Two identical rods work beside the 220 mm upper arm of a small robot: one drives the forearm, the other keeps the tool level. Both must form true parallelograms with the arm, so their pivots are 220 mm apart.

At each end an 8 mm journal carries one sealed bearing, 8 x 19 x 6. A 1.5 mm collar holds its inner ring off the neighbouring link, and a washer of 11.4 mm caps it on the other side. Take the capped face of the bearings as zero: the neighbour's surface is then at 7.5 mm, and nothing may rub on it. At one end of the drive rod the journal comes from the other side: there the neighbour stands 1.5 mm above zero, and the washer lies from 6 to 7 mm. At the end of its swing the drive rod also passes beside the shoulder's hub, 44 mm across, whose axis is then 28.5 mm from the rod's centre line.

The drive rod sees 560 N, pull and push, reversing with each move. It is uncovered and moves fast. Annual need: 2,000.

A flat bar of 6061, 12 x 7 mm, is milled with an eye of 23.4 mm at each end. In push it could buckle sideways, across its 7 mm: π² x 69,000 x 323 / 220² is about 4,500 N, more than eight times the load. In pull the eye is weakest. Some 32 mm² is left beside the bearing, so 560 N gives about 18 MPa, low enough for a load that reverses.

Both seats are bored from the same face in one set-up, which is what keeps the 220 mm true. They are 18.99 mm across and 6 deep, so the bearings press in flush. The last 1 mm is a shoulder with a 16 mm hole that touches only the outer ring and has room for a washer. At 7 mm thick the rod stays 0.5 off its neighbour. At 12 mm wide it passes the shoulder's hub with 28.5 - 22 - 6 = 0.5 mm to spare, so the bar can't be made wider.

Radii of 12 mm lead from bar to eye, and the edges are chamfered 1 mm for hands.

The part in build123d (millimetres):

```python
"""Rear rod. z = 0 is the capped face of the bearings; the rod lies below it, so the neighbour at 7.5 mm is at z = -7.5."""

from build123d import *

UPPER_ARM = 220
LEAD_IN = 0.5
BEARINGS = {"698": (8, 11.5, 19, 6), "6900": (10, 13.8, 22, 6), "6000": (10, 15.1, 26, 8), "6804": (20, 23.8, 32, 7)}  # bore, inner ring, outside, width
SEAT_PRESS = 0.01
ROD_T, ROD_W, EYE_R = 7, 12, 11.7


def half_section(*points):
    """A turned piece's section from corners (r, z) or (r, z, chamfer)."""
    out = []
    for k, p in enumerate(points):
        here = Vector(p[0], 0, p[1])
        beside = [Vector(q[0], 0, q[1]) for q in (points[k - 1], points[(k + 1) % len(points)])]
        out += [here + (q - here).normalized() * p[2] for q in beside] if len(p) > 2 else [here]
    return Face(Wire.make_polygon(out))


def hole(*steps, mouth=0):
    """A stepped hole down from z = 0; each step is (diameter, depth), and mouth its lead-in."""
    points, top = [(0, 0), (steps[0][0] / 2 + mouth, 0)], mouth
    for d, depth in steps:
        points += [(d / 2, -top), (d / 2, -depth)]
        top = depth
    points = [p for k, p in enumerate(points) if k == 0 or p != points[k - 1]]
    return Solid.revolve(half_section(*points, (0, -top)), 360, Axis.Z)


def seat_d(bearing):
    """A seat to M7: it grips the outer ring and leaves the bearing its play."""
    return BEARINGS[bearing][2] - SEAT_PRESS


def seat(bearing, depth):
    """A bearing's seat, and behind it a shoulder that touches the outer ring only."""
    _, _, d, width = BEARINGS[bearing]
    return hole((seat_d(bearing), width), (d - 3, depth), mouth=LEAD_IN)


def sink(tool, points, z=0, up=1):
    """Cuts the tool at each point of the face at z, which looks up or down."""
    with Locations(*[Pos(x, y, z) * Rot(0 if up > 0 else 180, 0, 0) for x, y in points]):
        add(tool, mode=Mode.SUBTRACT)


length = UPPER_ARM

with BuildPart() as bar:
    with BuildSketch() as sketch:
        Rectangle(length, ROD_W, align=(Align.MIN, Align.CENTER))
        with Locations((0, 0), (length, 0)):
            Circle(EYE_R)
        fillet([v for v in sketch.vertices() if abs(v.Y) > 1], 12)
    extrude(amount=-ROD_T)
    chamfer(bar.edges().group_by(Axis.Z)[0] + bar.edges().group_by(Axis.Z)[-1], 1)
    sink(seat("698", ROD_T), [(0, 0), (length, 0)])

result = bar.part
```
